- Function: carry the force of a spring stack through a hinge's upper ear to a friction washer below, without loading the ear or the pin. The hinge folds a quadcopter's arm.
- Ear: 6 mm thick, with a 12 mm reamed hole and a lead-in at its top.
- Pin: 8 mm ground shoulder on the same axis.
- Below: a flat washer, 18 mm across, whose top face is 0.5 mm under the ear when new. It sinks by up to 0.3 mm as linings wear.
- Above: disc springs with an 8.2 mm bore and 16 mm outside, pressing with 2.1 kN. They must never rest on the ear, so the lowest one bears on the sleeve with the edge of its bore, and its rim is the higher side.
- Motion: slides down with wear only.
- Rain and dust reach it. 600 a year.

Length decides whether this part works. The ear is 6 mm thick and the washer lies 0.5 mm below it, so a 7 mm sleeve stands 0.5 mm proud at the top. After 0.3 mm of wear it is still 0.2 mm proud, and the springs still press on the sleeve and not on the ear.

It has to slide in the ear and along the pin, so the outside is 11.96 mm in the 12 mm hole and the bore 8.02 mm on the 8 mm shoulder. A 0.3 mm chamfer at the lower end helps it in.

The wall of nearly 2 mm gives 62 mm², and 2.1 kN makes 34 MPa. Strength is no issue, so I choose 303 stainless, which doesn't rust fast in the ear and turns freely. Outside, bore and face come from one set-up on the lathe, which keeps them concentric.

CAD program (FreeCAD, mm):

```python
"""Hinge sleeve."""

import FreeCAD as App
import Part
from FreeCAD import Vector

PIN_D = 8
HINGE_SLEEVE_D = 12
HINGE_SLEEVE_L = 7


def profile(points):
    """A closed outline of straight lines; on the XZ plane the points are radius and height."""
    corners = [Vector(r, 0, z) for r, z in points]
    return Part.Face(Part.makePolygon(corners + corners[:1]))


HINGE_SLEEVE = [(HINGE_SLEEVE_D / 2 - 0.32, 0), (HINGE_SLEEVE_D / 2 - 0.02, 0.3), (HINGE_SLEEVE_D / 2 - 0.02, HINGE_SLEEVE_L)]
HINGE_SLEEVE_BORE = [(PIN_D / 2 + 0.01, HINGE_SLEEVE_L), (PIN_D / 2 + 0.01, 0)]

result = profile(HINGE_SLEEVE + HINGE_SLEEVE_BORE).revolve(Vector(0, 0, 0), Vector(0, 0, 1), 360)
Part.show(result)
```
